This shaft carries the rotor of a 60 kW electric track motor and drives a brake and a planetary gearbox. Distances run outward from the motor housing's mounting face. A resolver of 20 mm bore sits from −16 to 0 mm. Two ball bearings, 40 × 80 × 18 mm, start at 7 and 203 mm; the outer one floats in its housing. The rotor, 60 mm bore, lies from 55 to 185 mm. The brake's disc, from 240 to 280 mm, and the gearbox's sun, from 299 to 353 mm, both have involute splines of module 1.5 with 24 teeth and a pressure angle of 20°. Peak torque is 500 N m and top speed 6,200 rpm, inside a sealed housing. Make 24 a year.

Everything must slide on from an end, so the diameters step down both ways from a 70 mm collar that stops the rotor at 55 mm. The rotor's seat is ground to 60.06 mm for a press fit. Both bearings sit on ground 40.01 mm seats against 49 mm shoulders, and the tail is 19.92 mm for the resolver. One spline, from 236 to 350 mm, serves brake and gearbox. Its 39 mm outside diameter lets the outer bearing pass over it. Behind it is a 32 mm neck, just under the tooth roots, where the hob runs out. That neck is the weakest section: 500 N m on 6,430 mm³ gives 78 MPa, well within 42CrMo4. The shaft is turned from both ends, then hobbed and ground.

The model, in CadQuery:

```python
"""Motor shaft. The hob runs out in the neck behind the spline."""

import math
import cadquery as cq

ROTOR_SPAN = (55, 185)
ROTOR_BORE = 60
MOTOR_BEARING, MOTOR_BEARING_ZS, RESOLVER = (40, 80, 18), (7, 203), (20, 52, 16)  # ISO 15 bearing 6208
SPLINE_MODULE, SPLINE_TEETH, SPLINE_SPAN, SPLINE_PLAY, SPLINE_NECK = 1.5, 24, (236, 350), 0.05, 32  # involute spline for brake and gearbox


def polar(radius, angle):
    return radius * math.cos(math.radians(angle)), radius * math.sin(math.radians(angle))


def half_section(*corners):
    """The outline that a turned piece is revolved from: corners (diameter, z) or (diameter, z, chamfer)."""
    points, plain = [], [cq.Vector(c[0] / 2, c[1]) for c in corners]
    for k, corner in enumerate(corners):
        neighbours = (plain[k - 1], plain[(k + 1) % len(plain)])
        points += [plain[k] + (n - plain[k]).normalized() * corner[2] for n in neighbours] if len(corner) > 2 else [plain[k]]
    return cq.Workplane("XZ").polyline(points).close()


def tooth_outline(plane, teeth, inner, outer, thicken, module):
    """Involute teeth of 20 degrees between two radii, the first on +x; thicken is added to each at the pitch circle."""
    pitch = module * teeth / 2
    base, involute = pitch * math.cos(math.radians(20)), lambda a: math.tan(a) - a
    half = lambda r: math.degrees((math.pi * module / 2 + thicken) / (2 * pitch) + involute(math.radians(20)) - involute(math.acos(min(base / r, 1))))
    middle_r = base + 0.4 * (outer - base)
    outline = plane.moveTo(*polar(inner, -half(base)))
    for k in range(teeth):
        middle, gap = 360 * k / teeth, 360 * (k + 0.5) / teeth
        outline = (
            outline.lineTo(*polar(base, middle - half(base)))
            .threePointArc(polar(middle_r, middle - half(middle_r)), polar(outer, middle - half(outer)))
            .threePointArc(polar(outer, middle), polar(outer, middle + half(outer)))
            .threePointArc(polar(middle_r, middle + half(middle_r)), polar(base, middle + half(base)))
            .lineTo(*polar(inner, middle + half(base)))
            .threePointArc(polar(inner, gap), polar(inner, gap + 180 / teeth - half(base)))
        )
    return outline.close()


MOTOR_SEATS = (MOTOR_BEARING[0] + 0.01, ROTOR_BORE + 0.06)
SPLINE_D = SPLINE_MODULE * (SPLINE_TEETH + 2)


def motor_shaft_section():
    (seat, rotor), (z0, z1), width = MOTOR_SEATS, MOTOR_BEARING_ZS, MOTOR_BEARING[2]
    tail, (start, end) = RESOLVER[0] - 0.08, SPLINE_SPAN
    return half_section((0, -16), (tail, -16, 1), (tail, 1), (seat, 1, 1), (seat, z0 + width), (49, z0 + width), (49, ROTOR_SPAN[0] - 10), (70, ROTOR_SPAN[0] - 10, 1),
                        (70, ROTOR_SPAN[0], 1), (rotor, ROTOR_SPAN[0]), (rotor, ROTOR_SPAN[1] + 2, 2), (49, ROTOR_SPAN[1] + 2), (49, z1), (seat, z1),
                        (seat, z1 + width), (SPLINE_D, z1 + width + 1), (SPLINE_NECK, z1 + width + 1), (SPLINE_NECK, start), (SPLINE_D, start), (SPLINE_D, end, 1), (0, end))


start, end = SPLINE_SPAN
root_radius = SPLINE_D / 2 - 2.25 * SPLINE_MODULE
spline_plane = cq.Workplane("XY", origin=(0, 0, start))

teeth = (
    tooth_outline(spline_plane, SPLINE_TEETH, root_radius, SPLINE_D / 2 + 0.2, -SPLINE_PLAY, SPLINE_MODULE)
    .extrude(end - start)
    .edges("|Z")
    .filter(lambda e: math.hypot(e.Center().x, e.Center().y) < root_radius + 0.01)
    .fillet(0.4 * SPLINE_MODULE)
)
gaps = cq.Workplane("XY", origin=(0, 0, start)).circle(SPLINE_D / 2 + 0.1).extrude(end - start).cut(teeth)

shaft = motor_shaft_section().revolve(360, (0, 0), (0, 1)).cut(gaps)

result = shaft
```
